A drum manipulator's tool turns by hand about an upright axis and is locked by a disc brake. This is the disc.

It bolts under the swivel's housing, which is 110 mm across and has six M6 tapped holes on a 95 mm circle. The spindle through the middle is 60 mm across. During assembly the disc, already on the housing, is lowered over the lower bearing's inner ring and rollers, about 75.5 mm across.

The brake's two linings are 29 mm across, centred 97 mm from the axis. They stand 10 mm apart when released and need 1 mm of air on each side. The caliper's back is 119 mm from the axis.

Each lining presses with 2.7 kN. At a friction of 0.3 the disc must pass on 157 N m. Indoor air; the braking faces cannot be painted. 40 a year.

The linings' spacing leaves 8 mm for the disc. They sweep from 82.5 to 111.5 mm radius. A 230 mm disc covers that with 3.5 mm to spare and stays 4 mm clear of the caliper's back.

The 78 mm bore is larger than the spindle needs, because the bearing's rollers must pass through it with the disc in place.

Six 6.6 mm holes take the M6 screws. At 157 N m each screw's share is 157/0.0475/6 = 550 N, which its clamping can hold by friction. The heads lie well inside the linings' track.

The blank is laser-cut from S355, then faced on both sides in the lathe, since the 1 mm air gaps need flat, parallel faces. The lathe also puts a 0.4 mm chamfer on the rim. Zinc plating keeps rust off.

The part in FreeCAD (millimetres):

```python
"""Swivel disc."""

from math import cos, radians, sin

import FreeCAD as App
import Part
from FreeCAD import Vector

CLEAR = {4: 4.5, 5: 5.5, 6: 6.6, 8: 9, 10: 11, 12: 13.5, 16: 17.5, 20: 22}  # ISO 273, medium
EDGE_BREAK = 0.4  # cut edges are broken: plates on the machine
DISC_T = 8
SWIVEL_DISC = (230, 78, 95, 6)


def polar(r, angle):
    return r * cos(radians(angle)), r * sin(radians(angle))


def circle_of(count, pcd):
    return [polar(pcd / 2, 360 * k / count) for k in range(count)]


def through(plate, diameter, *spots):
    """Holes right through the plate."""
    holes = [Part.makeCylinder(diameter / 2, DISC_T + 2, Vector(x, y, -1)) for x, y in spots or [(0, 0)]]
    return plate.cut(holes)


def break_edges(plate):
    """Chamfers the outline of the round plate, on both faces."""
    rims = [edge for edge in plate.Edges if isinstance(edge.Curve, Part.Circle)]
    return plate.makeChamfer(EDGE_BREAK, rims)


def brake_disc(diameter, bore, pcd, screw):
    disc = Part.makeCylinder(diameter / 2, DISC_T)
    disc = break_edges(disc)
    disc = through(disc, bore)
    return through(disc, CLEAR[screw], *circle_of(6, pcd))


result = brake_disc(*SWIVEL_DISC)
Part.show(result)
```
